Eighteen times a year, a pivot in an underwater arm needs a pin through two 10 mm aluminium plates that stand 74.6 mm apart, with 16 H7 holes. In the worst case an actuator's eye, 20 mm wide with polymer bushes of 16.04 mm bore, sits midway between the plates and loads the pin with 6.1 kN, or 7.6 kN when the motor stalls, and the water at 300 m adds 0.94 kN. In four places of six the pin goes into one plate first and the second plate is then pushed over it; everywhere it must stay put in sea water, come out with hand tools, and never squeeze the plates together.

The eye in the middle of a wide fork makes this a bending problem. Half the load acts 42.3 mm from the centre, at the plate's middle, and the eye spreads it by 5 mm: 3,050 × 37.3 / 399 mm³ = 285 MPa, and 356 at a stall; the water adds 44. Annealed 316 would yield, so the pin is turned from strain-hardened 316 bar with a certified 550 MPa.

The diameter is 15.96 mm, which slides into the reamed plates and the bushes. A 22 mm head, 3 mm thick, stops one end. The other end has an M6 thread, 15 mm deep, for a screw and washer. The screw is set with thread locker, and the pin turns freely in its holes, so the pin must be held while the screw is tightened or undone. A round head would give a spanner no hold, so this one has two flats, 19 mm across.

At the elbow, the edge of the foam cladding on the plates passes 6 mm from the pin's axis, and the head and washer need 11. The foam's designer is asked for a notch there, to a radius of 13 mm round the pin and through the whole thickness; without it the foam can't lie flat on the plates. The notch leaves a spanner little room, so the foam is screwed on after this pin is fitted, and comes off before the pin is undone.

The shank is 95.1 mm long, 0.5 more than the fork. The washer therefore seats on the pin and leaves the plates free. A short taper on the tip guides the second plate on.

CAD program (build123d, mm):

```python
"""Arm pin."""

from functools import cache
from build123d import *

PLATE_T, PLAY = 10, 0.3
PIN_D, PIN_FIT, PIN_HEAD_D, PIN_HEAD_T = 16, 0.04, 22, 3
PIN_FLATS = 19  # across the head, for the spanner that holds the pin while its screw is turned
PIN_FLOAT = 0.5  # a pin is that much longer than its fork, so that its washer seats on the pin and never pinches the fork
BUSH_FLANGE_T = 1
YOKE_HALF = 26
SIDE_HALF = YOKE_HALF + PLATE_T + BUSH_FLANGE_T + PLAY  # half the gap between the side plates
PITCH = {3: 0.5, 4: 0.7, 5: 0.8, 6: 1, 8: 1.25, 12: 1.75}
X, Y, Z = Vector(1, 0, 0), Vector(0, 1, 0), Vector(0, 0, 1)
FROM_TOP = (Align.CENTER, Align.CENTER, Align.MAX)


def spot(point, normal=Z, x=None):
    """A place on a face; its z points out of the face."""
    normal = Vector(normal)
    return Plane(point, x_dir=x if x is not None else Y if abs(normal.X) > 0.9 else X if abs(normal.X) < 1e-9 else Z.cross(normal), z_dir=normal).location


def half(points):
    """A turned part's half section, from (radius, z)."""
    return Face(Wire.make_polygon([(r, 0, z) for r, z in points]))


def drill(diameter, depth, spots):
    with Locations(*spots):
        Cylinder(diameter / 2, depth, align=FROM_TOP, mode=Mode.SUBTRACT)


def tap(size, depth, spots, pitch=None):
    """Blind tapped holes, drilled two pitches deeper than the thread."""
    pitch = pitch or PITCH[size]
    drill(size, depth, spots)
    drill(round(size - pitch, 1), depth + 2 * pitch, spots)


def pivot_pin(fork):
    r, head, length = (PIN_D - PIN_FIT) / 2, PIN_HEAD_D / 2, fork + PIN_FLOAT
    with BuildPart() as part:
        revolve(half([(0, PIN_HEAD_T), (head - 1, PIN_HEAD_T), (head, PIN_HEAD_T - 1), (head, 0), (r, 0), (r, 1 - length), (r - 0.6, -length), (0, -length)]), Axis.Z)
        with Locations(*[(0, side * (PIN_FLATS + PIN_HEAD_D) / 2, PIN_HEAD_T) for side in (-1, 1)]):
            Box(PIN_HEAD_D, PIN_HEAD_D, PIN_HEAD_T, align=FROM_TOP, mode=Mode.SUBTRACT)  # the spanner's flats
        tap(6, 15, [spot((0, 0, -length), -Z)])
    return part.part


@cache
def make_arm_pin():
    return pivot_pin(2 * (SIDE_HALF + PLATE_T))


result = make_arm_pin()
```
